- Front half of the sting that ends a toy scorpion's tail.
- Datum: the last tail joint; x toward the tip, y across, z out of the arch. This half lies on +z and closes on z = 0.
- Last link: a ball 16.6 mm across at the datum, with 3.2 mm pins along y that end at y ±10. The sting tilts 8° on them. Behind the ball, at about x -4, a coned rib of the link stops the collar's rim at both ends of the tilt.
- Rear half: round 2.5 mm pegs, 2.9 mm long, at (17, 0) and (42, 0).
- At full strike the robot's head lies about 90 mm from the joint, along x. The sting must not reach it.
- Load: its own weight, and knocks from a child's hand.
- No sharp point or edge (EN 71-1).
- 60,000 a year.

The sting is the tail's most visible piece and does no work, so it should be light and blunt. It is a hollow ABS moulding with 1.5 mm walls.

The joint's pins lie in the closing plane. Each half therefore has half of a 3.4 mm hole, and the two close round the pins from front and back. The collar is 20 mm outside and 17 inside, for 0.4 mm of play on the ball.

The body swells to about 36 mm wide at x 21 and tapers to a tip at x 68, some 20 mm short of the head. The tip is a blunt edge about 10 mm wide, and the hollow ends before it, so the end that takes the knocks is solid.

Two six-sided holes, 2.4 mm over the flats, take the rear half's pegs. A row of shallow steps, at most 0.5 mm deep, ribs the face and leaves about 1 mm of wall, over the peg holes too. The hole at x 17 is 13.5 mm deep: a step above it comes down to z 14.5, so 14 mm would leave only 0.5 mm. The hole at x 42 is 5.3 mm deep: the face slopes down to about z 6.4 over its front edge, where 5.5 mm would leave 0.8 mm.

The model, in build123d:

```python
"""Stinger face."""

import functools
import math
from build123d import *

FULL = 99                       # a blend that takes up half of each side
LIMB_WALL = 1.5
PLAY = 0.2                      # on the diameter of moulded running fits
PEG_HOLE, PEG, PEG_LONG, PEG_BOSS = 2.4, 2.5, 2.9, 4.8          # round pegs pressed into six-sided holes; the core pins are tuned at try-out
LINE = 0.25                     # depth of panel lines
TAIL = [(35, (56, 4), 23.5, 18), (33.5, (50, 8.8), 23, 32.5), (32, (51, 8.8), 22, 32.5), (30, (46.5, 7.8), 21, 32.5), (28, (42.5, 7.5), 20, 37)]
TAIL_PIN = 3.2
COLLAR_LIP = 4
STINGER_ROWS = [(4, (6, -7), 9, (6, 7)), (5.5, (11.5, -16), 16, (12, 12)), (21, (13, -23), 18.5, (14, 16.5)), (33, (11.5, -21), 16.5, (13, 13.5)),
                (43, (9, -15.5), 13, (10.5, 6)), (55, (6.5, -8), 8.8, (7.2, 3)), (68, (4, -1.4), 5, (4, 1.4))]      # x, back (y, z), half width, face (y, z)


def both(half):
    """A closed outline from its half on the side of +y."""
    return [(p[0], -p[1], *p[2:]) for p in half] + [p for p in reversed(half) if p[1]]


def polar(r, degrees, about=(0, 0)):
    return about[0] + r * math.cos(math.radians(degrees)), about[1] + r * math.sin(math.radians(degrees))


def inset(outline, d):
    """The outline with every side moved inward by d."""
    points = [Vector(*p) for p in outline]
    turn = math.copysign(1, sum(a.cross(b).Z for a, b in zip(points, points[1:] + points[:1])))
    normals = [Vector(0, 0, turn).cross(b - a).normalized() for a, b in zip(points, points[1:] + points[:1])]
    moved = [p + (normals[i - 1] + normals[i]) * (d / (1 + normals[i - 1].dot(normals[i]))) for i, p in enumerate(points)]
    return [(p.X, p.Y) for p in moved]


def rounded(outline, r=0.0, z=0.0):
    """A closed wire through the outline; r is the radius of all corners, or of each."""
    points, runs = [Vector(*p, z) for p in outline], []
    for i, p in enumerate(points):
        radius, a, b = r[i] if isinstance(r, (tuple, list)) else r, points[i - 1] - p, points[(i + 1) % len(points)] - p
        half = math.radians(a.get_angle(b)) / 2
        leg = min(radius / math.tan(half), 0.45 * a.length, 0.45 * b.length)
        middle = (a.normalized() + b.normalized()).normalized() * (leg * (1 - math.sin(half)) / math.cos(half)) if radius else None
        runs.append((p + a.normalized() * leg, p + middle, p + b.normalized() * leg) if radius else (p,))
    edges = []
    for run, after in zip(runs, runs[1:] + runs[:1]):
        edges += [Edge.make_three_point_arc(*run)] if len(run) > 1 else []
        edges.append(Edge.make_line(run[-1], after[0]))
    return Wire(edges)


def prism(outline, z0, z1, r=0.0, draft=1.0):
    """A drafted extrusion: the outline lies at its root z0 and shrinks toward z1."""
    if not draft:
        return Solid.extrude(Face(rounded(outline, r, z0)), (0, 0, z1 - z0))
    return Solid.make_loft([rounded(outline, r, z0), rounded(inset(outline, abs(z1 - z0) * math.tan(math.radians(draft))), r, z1)], True)


def oblong(x0, x1, y0, y1):
    return [(x0, y0), (x1, y0), (x1, y1), (x0, y1)]


def block(x0, x1, y0, y1, z0, z1, r=0.0, draft=1.0):
    return prism(oblong(x0, x1, y0, y1), z0, z1, r, draft)


def brick(x0, x1, y0, y1, z0, z1):
    return block(x0, x1, y0, y1, z0, z1, draft=0)


def post(x, y, z0, z1, d, draft=1.0):
    """A boss, or a core pin, of diameter d at its free end z1."""
    at, long = Plane((x, y, z0), x_dir=(0.6, 0.8, 0), z_dir=(0, 0, z1 - z0)), abs(z1 - z0)
    return Solid.make_cone(d / 2 + long * math.tan(math.radians(draft)), d / 2, long, at) if draft else Solid.make_cylinder(d / 2, long, at)


def pin(x, y, z0, z1, d, lead=0.0):
    """A cylinder, with a lead-in chamfer at its end z1."""
    if not lead:
        return post(x, y, z0, z1, d, 0)
    long = abs(z1 - z0)
    return Plane((x, y, z0), x_dir=(0, 0, z1 - z0), z_dir=(0.6, 0.8, 0)) * turned([(0, 0), (0, d / 2), (long - lead, d / 2), (long, d / 2 - lead), (long, 0)])


def turned(profile, r=0.0):
    """A profile (x, radius) revolved about X."""
    radii = [r if p[1] else 0 for p in profile] if not isinstance(r, (tuple, list)) else r
    return Solid.revolve(Plane((0, 0, 0), x_dir=(1, 0, 0), z_dir=(0, 0.8, 0.6)) * Face(rounded(profile, radii)), 360, Axis.X)


def across(outline, y0, y1, r=0.0):
    """An outline (x, z) extruded along Y."""
    return Plane.XZ * prism(outline, -y0, -y1, r, 0)


def beside(line, side, far=150):
    """All that lies above (1) or below (-1) a line of points (x, z)."""
    return across([*line, (line[-1][0], side * far), (line[0][0], side * far)], -far, far)


def half(side, z=0.0):
    return brick(-150, 150, -150, 150, z, z + side * 150)


def one(shape):
    """The result of a boolean as one shape."""
    return Compound(shape) if isinstance(shape, list) else shape


def less(shape, *tools):
    return one(shape.cut(*tools))


def common(a, b):
    return one(a.intersect(b))


def spans(points, blend, closed):
    """Control points of the straight runs and the rounded corners of a polygon."""
    n, out = len(points), []
    leg = lambda i, j: points[i] + (points[j] - points[i]) * (0.5 if blend[i] == FULL else min(blend[i] / (points[j] - points[i]).length, 0.45))
    for i in range(n):
        j = (i + 1) % n
        if blend[i]:
            out.append([leg(i, i - 1), points[i], leg(i, j)])
        if (closed or j) and not blend[i] == blend[j] == FULL:
            out.append([leg(i, j), leg(j, i)])
    return out


def patches(strips, blend):
    """A solid of smooth faces through strips of two or three rings, closed flat at both ends."""
    strips = [[spans(ring, blend, True) for ring in strip] for strip in strips]
    faces = [Face.make_bezier_surface(list(net)) for strip in strips for net in zip(*strip)]
    caps = [Face(Wire([Edge.make_bezier(*s) for s in ring])) for ring in (strips[0][0], strips[-1][-1])]
    return Solid(Shell(faces + caps))


def sculpt(rings, blend, flow):
    """A smooth loft inside a cage of rings; blend rounds each ring's corners, flow rounds the loft at each ring."""
    columns = [spans(column, flow, False) for column in zip(*rings)]
    return patches([list(zip(*strip)) for strip in zip(*columns)], blend)


def shrink(rings, d):
    """A cage along X with its surface moved inward by d."""
    out = []
    for k, ring in enumerate(rings):
        end, moved = (k == 0) - (k == len(rings) - 1), []
        for i, p in enumerate(ring):
            runs = [(b[i] - a[i]).normalized() for a, b in zip(rings[max(k - 1, 0):k + 1], rings[max(k, 1):k + 2])]
            way = sum(runs, Vector()) / len(runs)
            a, b = (way.cross(q).normalized() for q in (p - ring[i - 1], ring[(i + 1) % len(ring)] - p))
            moved.append(p + (Vector(end * d, 0, 0) if end else (a + b) * (d / (1 + a.dot(b)) / way.length)))
        out.append(moved)
    return out


def ring(x, corners):
    """A cross-section from its corners (y, z) on the side of +y, listed from below."""
    return [Vector(x, y, z) for y, z in corners] + [Vector(x, -y, z) for y, z in reversed(corners)]


def pegs(spots, side, z=0.0):
    """Pegs that stand out of the half on that side."""
    return [pin(x, y, z + side, z - side * PEG_LONG, PEG, 0.3) for x, y in spots]


def six_sided(profile):
    """A peg's hole along Z, through (z, half its width over the flats). The round peg touches only the six flats, and crushes them."""
    return Solid.make_loft([Wire.make_polygon([(*polar(r / math.cos(math.radians(30)), 15 + 60 * k), z) for k in range(6)]) for z, r in profile], True)


def sockets(spots, side, deep, z=0.0):
    """Holes for pegs in the half on that side: a straight seat with a lead-in, cored on to the wall."""
    seat, r = PEG_LONG, PEG_HOLE / 2
    hole = six_sided([(-1, r + 0.4), (-0.1, r + 0.25), (0.3, r), (seat, r), (deep, r - 0.02 * (deep - seat))])
    return [Plane((x, y, z), z_dir=(0, 0, side)) * hole for x, y in spots]


def collar(d, depth=0.0):
    """The short tube that closes round the ball of the link before."""
    return turned([(-COLLAR_LIP - 0.55, 0), (-COLLAR_LIP + 0.08, d / 2 - depth), (6, d / 2 - depth), (6, 0)])


def collar_bore(d, end=5.5, more=0.0):
    return turned([(-6, 0), (-6, d / 2 - LIMB_WALL + more), (end, d / 2 - LIMB_WALL + more), (end + 0.5, 0)])


STINGER_PEGS, STINGER_FLOW = [(17, 0), (42, 0)], (0, 4, FULL, FULL, FULL, FULL, 0)


@functools.cache
def stinger_skin(depth=0.0):
    """x runs from the last pin to the sting, z out of the arch. The room inside ends short of the tip."""
    more = 0.7 * (LIMB_WALL - depth)
    rows = STINGER_ROWS[:-1] + [(65, (2.8 + more, -1.8 - more), 3.8 + more, (2.8 + more, 0.35 + more))] if depth > 0 else STINGER_ROWS
    rings = [ring(x, [back, (wide, 0), face]) for x, back, wide, face in rows]
    return sculpt(shrink(rings, depth) if depth else rings, (5, 2, 2, 2, 2, 5), STINGER_FLOW)


side = 1

d = TAIL[-1][2]
panel = prism(both([(8.5, 9), (21, 11), (33, 10.3), (43, 8.3), (55, 5.2), (64, 2.8)]), 0.3, 30, 1.5, 0)
drop = [(9, 4), (10, -11), (21, -18), (33, -15.5), (51, -2.5), (52, 0.3), (33, 6), (19, 9.5)]      # a pad on each flank
crest = Wire([Edge.make_bezier(*s) for s in spans([Vector(x, 0, face[1]) for x, _, _, face in STINGER_ROWS], STINGER_FLOW, False)])
steps = [crest @ t + (crest % t).cross(Vector(0, 1, 0)) * -depth for k in range(14) for t, depth in (((k + 1.6) / 15.8, 0.52), ((k + 2.3) / 15.8, 0.1))]
with BuildPart() as shell:
    add(stinger_skin())
    add(common(stinger_skin(-0.3), across(drop, -25, 25, (8, 12, 25, 40, 1.2, 0.5, 40, 20))))
    if side > 0:
        add(common(panel, beside([(p.X, p.Z) for p in steps], 1)), mode=Mode.SUBTRACT)      # ribbed face
    else:
        add(less(brick(40.7, 41.3, -20, 20, -30, -12), stinger_skin(LINE - 0.03)), mode=Mode.SUBTRACT)      # a line across the back
    add(collar(d))
    add(less(stinger_skin(LIMB_WALL), *[post(x, y, side * 25, -side, 3.6 if side < 0 else PEG_BOSS) for x, y in STINGER_PEGS]), mode=Mode.SUBTRACT)
    add(half(-side), mode=Mode.SUBTRACT)
    add([collar_bore(d, 8), Plane.XZ * pin(0, 0, -20, 20, TAIL_PIN + PLAY)], mode=Mode.SUBTRACT)
    add(pegs(STINGER_PEGS, side) if side < 0 else sockets(STINGER_PEGS[:1], side, 13.5) + sockets(STINGER_PEGS[1:], side, 5.3), mode=Mode.ADD if side < 0 else Mode.SUBTRACT)      # the holes end 1 mm under the steps

result = shell.part
```
